People walking behind a cleaning robot should see a red light at each side of its tail. This is the lens for the right one.

- It fills an opening in a 3 mm glossy black ABS band, from 50 to 217 mm right of the centre line, 21 high, falling to 20 near the outer end, with nearly round ends. The opening widens outward by about 1 degree a side.
- The band bends round the tail's corner toward the outer end, and the lens has to follow it.
- Red LEDs sit on a board about 20 mm behind, which ends 140 mm from the centre line; they draw under 0.1 A and give little heat.
- A notch 8.5 mm wide and 0.7 mm deep in the opening's upper edge, 70 mm from the centre line, may be used.
- Bonded in; no screws may show.
- Wiped with cleaner, sometimes bumped against walls.

2,000 a year.

Because the opening runs into the corner of the tail, a strip cut from flat sheet won't lie in it. The lens is moulded to the band's curve in red polycarbonate, from a polished cavity. The colour is in the material, so it can't be scratched off, and PC survives a bump against a wall.

Seen from behind, it is 167 mm long and 20.8 high, falling to 20 near the outer end. Its thickness is an even 3.6 mm, so it cools without sink marks and glows without dark bands from the moulding itself. The outer 77 mm has no LED behind it, though, and will look dimmer. It stands 0.6 mm proud of the band.

The edge tapers by 1 degree a side, which serves as draft in the mould and matches the opening. A gap of 0.13 mm all round is left for adhesive, so no fastener shows; a jig must set the lens's depth while that cures. The gate sits on the upper edge at the notch, where its stub clears the band if it is trimmed to 0.7 mm or less.

The part in CadQuery (millimetres):

```python
"""Right tail lens, in its place on the robot: x runs rearward from the drive axle, y to the right from the centre line, z up from the floor."""

import math
import cadquery as cq

WALL = 3
HALF_WIDTH = 250  # at the skirt's lower edge
SIDE_LEAN = 0.9  # degrees
SKIRT_Z = 42
BELT_Z = 184
BAND_TOP_Z = 681
BAND_INSET = 7
REAR_SEAM = ((20, BELT_Z), (10, BAND_TOP_Z))
TAIL_LINE = ((129, BELT_Z), (110, BAND_TOP_Z))
TAIL_PLAN = ((0, 0), (0, 120), (0, 215), (20, 245), (62, 248), (105, 250))
BAND_LOW_Z = 645
LENS_Y, LENS_Z, LENS_HIGH = (50, 217), 665, 20
LENS_PROUD = 0.6


def tan(degrees):
    return math.tan(math.radians(degrees))


def line_x(line, z):
    (x0, z0), (x1, z1) = line
    return x0 + (x1 - x0) * (z - z0) / (z1 - z0)


def flank(z):
    """Half the body's width at a height."""
    return HALF_WIDTH - (z - SKIRT_Z) * tan(SIDE_LEAN)


def stations(plan, count=24):
    """Even steps round an end, from the tip to the right seam: share of the reach, share of the width, outward normal."""
    curve, (deep, wide) = cq.Edge.makeBezier([cq.Vector(*p) for p in plan]), plan[-1]
    spots = [(curve.positionAt(k / count), curve.tangentAt(k / count)) for k in range(count)]
    return [(1 - p.x / deep, p.y / wide, t.y, t.x) for p, t in spots] + [(0, 1, 0, 1)]


TAIL_STATIONS = stations(TAIL_PLAN)


def rail(z, inset):
    """Points round the right half of the tail at a height, inset from the skin."""
    seam, tip = line_x(REAR_SEAM, z), line_x(TAIL_LINE, z)
    return [
        (seam * (1 - f) + tip * f - nx * inset, flank(z) * g - ny * inset)
        for f, g, nx, ny in TAIL_STATIONS
    ]


def band_section(z):
    """The band's outline at a height."""
    outer, inner = rail(z, BAND_INSET - LENS_PROUD), rail(z, BAND_INSET + WALL)
    steps = [float(k) for k in range(len(outer))]
    return (
        cq.Workplane("XY", origin=(0, 0, z))
        .spline(outer, parameters=steps)
        .lineTo(*inner[-1])
        .spline(inner[::-1], parameters=steps)
        .close()
        .val()
    )


def lens_outline(grow):
    long, high = LENS_Y[1] - LENS_Y[0] + grow, LENS_HIGH + grow
    return cq.Sketch().rect(long, high).vertices().fillet(high / 2 - 1)


band = cq.Solid.makeLoft([band_section(BAND_LOW_Z), band_section(BAND_TOP_Z)], True)

# The opening widens toward the rear
lens_opening = (
    cq.Workplane("YZ", origin=(50, sum(LENS_Y) / 2, LENS_Z))
    .placeSketch(lens_outline(-1), lens_outline(1).moved(cq.Location(cq.Vector(0, 0, 60))))
    .loft(ruled=True)
)

result = cq.Workplane(obj=band).intersect(lens_opening)
```
